This is the upper deck of a small quadcopter. The battery and an action camera are strapped to it, 3 N together, and at full throttle they press on its middle with 10 N. From the craft's centre, x forward, y left, in mm:

- Posts with M3 threads stand underneath at (64.9, ±15.5) and (-60.9, ±7.5).
- Two upright camera plates, 2 thick, at y ±10.6, each push up a tongue 4.4 long and 0.8 high, centred at x 64.5. It must be held sideways but not show on top. The same plates have a step that faces rearward at x 73.8.
- The flight camera between them is 19 wide and swings 13.4 about a pivot at x 73.8, 14.8 below this deck.
- Duct lips, 45 in radius, surround (±50, ±64.4), and must lift out past the deck.

The battery lead has to reach the boards below, and an antenna cable at the tail needs tying down. 3,000 a year, light.

The load at full throttle is the one to check. With its ends free to turn, 10 N in the middle of the 125.8 mm between posts gives 315 N·mm. At the weakest section near the middle, 20 mm of width is left between the windows. At 2 mm thick that sees about 24 MPa, which phenolic laminate bears. It will sag visibly less if the screws hold its ends flat.

The plate is routed with its underside up, so the holes and the two tongue pockets share one zero. The pockets are 7 x 2.1 mm and 1 mm deep, which leaves 1 mm of skin above them.

At the nose, two horns run forward to x 73.7, just behind the camera plates' steps. The recess between them is 19.6 mm wide and leaves the camera open from above. The sides draw in beside the ducts so the lips can pass. A rear window takes the battery lead, and two small slots take a cable tie.

The model, in build123d:

```python
"""Top plate."""

from build123d import *

TOP_T = 2
CAMERA_T = 2
CORNER_R = 1.1  # inside corners, for a 2 mm router bit
M3_CLEAR = 3.2
FRONT_POST, REAR_POST = (64.9, 15.5), (-60.9, 7.5)
HORN_X = 73.7
TOP_HALF = [(-60, 0, 3), (-62, 3.4, 2), (-68.4, 4.3, 1.5), (-64, 12.4, 2.5), (-47, 12.4, 45), (-31, 19.2, 10),
            (20, 19.2, 10), (31, 15.6, 35), (58.7, 15.6, CORNER_R), (63.7, 20.6, 4), (HORN_X, 15.3, 7),
            (HORN_X, 9.8, 0.5), (64.3, 9.8, 8.5)]
TOP_WINDOWS = [[(-36.8, 0.9), (-24.9, 0.9), (-26.8, 7.7), (-38.1, 6.5)],
               [(-20, 1.4), (-9.1, 1.4), (-13.2, 8.3), (-24, 8.3)],
               [(-4, 2.8), (5.2, 12.6), (-13.2, 12.6)],
               [(1.7, 1.4), (12.3, 1.4), (16.5, 8.3), (6, 8.3)],
               [(17.3, 1.3), (29.3, 1.3), (32.6, 6.4), (18.4, 6.4)],
               [(60.2, 1.3), (64, 6.6), (57.2, 7.6)]]
LEAD_WINDOW_HALF = [(-54.9, 0, 2), (-57.2, 4.5, CORNER_R), (-39.7, 6.3, CORNER_R), (-38, 0, 15)]
NOSE_WINDOW_HALF = [(31, 0, CORNER_R), (35.5, 7.1, CORNER_R), (50.7, 7.8, CORNER_R), (54.5, 0, CORNER_R)]
TIE_SLOT_AT, TIE_SLOT_L, TIE_SLOT_W = (-54.2, 7.1), 3.8, 2.1
CAMERA_GAP = 19.2  # for a 19 mm micro camera with M2 side screws
CAMERA_Y = (CAMERA_GAP + CAMERA_T) / 2
TAB_SLOT_W = CAMERA_T + 0.1
TONGUE_X = 64.5
POCKET_L, POCKET_DEPTH = 7, 1  # the tongue's blind pocket in the underside, TAB_SLOT_W wide


def mirrored(points):
    """Each point, and its twin on the right side."""
    return [(x, side * y) for x, y in points for side in (1, -1)]


def whole(half):
    """Both sides of a symmetric outline."""
    return half + [(x, -y, r) for x, y, r in reversed(half) if y]


def profile(corners):
    """The face within rounded corners."""
    with BuildSketch(mode=Mode.PRIVATE) as sketch:
        with BuildLine():
            FilletPolyline([c[:2] for c in corners], radius=[c[2] if len(c) > 2 else CORNER_R for c in corners], close=True)
        make_face()
    return sketch.sketch


def tongue_pockets():
    with BuildSketch(mode=Mode.PRIVATE) as pockets:
        with Locations(mirrored([(TONGUE_X, CAMERA_Y)])):
            SlotOverall(POCKET_L, TAB_SLOT_W)
    return pockets.sketch


with BuildPart() as plate:
    with BuildSketch():
        add(profile(whole(TOP_HALF)))
    extrude(amount=TOP_T)
    with BuildSketch():
        for window in TOP_WINDOWS:
            add(profile(window))
        with Locations(TIE_SLOT_AT):
            SlotOverall(TIE_SLOT_L, TIE_SLOT_W)
        mirror(about=Plane.XZ)
        add(profile(whole(LEAD_WINDOW_HALF)))
        add(profile(whole(NOSE_WINDOW_HALF)))
    extrude(amount=TOP_T, mode=Mode.SUBTRACT)
    with BuildSketch(Plane.XY.offset(TOP_T)):  # this face is the underside
        add(tongue_pockets())
    extrude(amount=-POCKET_DEPTH, mode=Mode.SUBTRACT)
    with Locations(mirrored([FRONT_POST, REAR_POST])):
        Hole(M3_CLEAR / 2)

result = plate.part
```
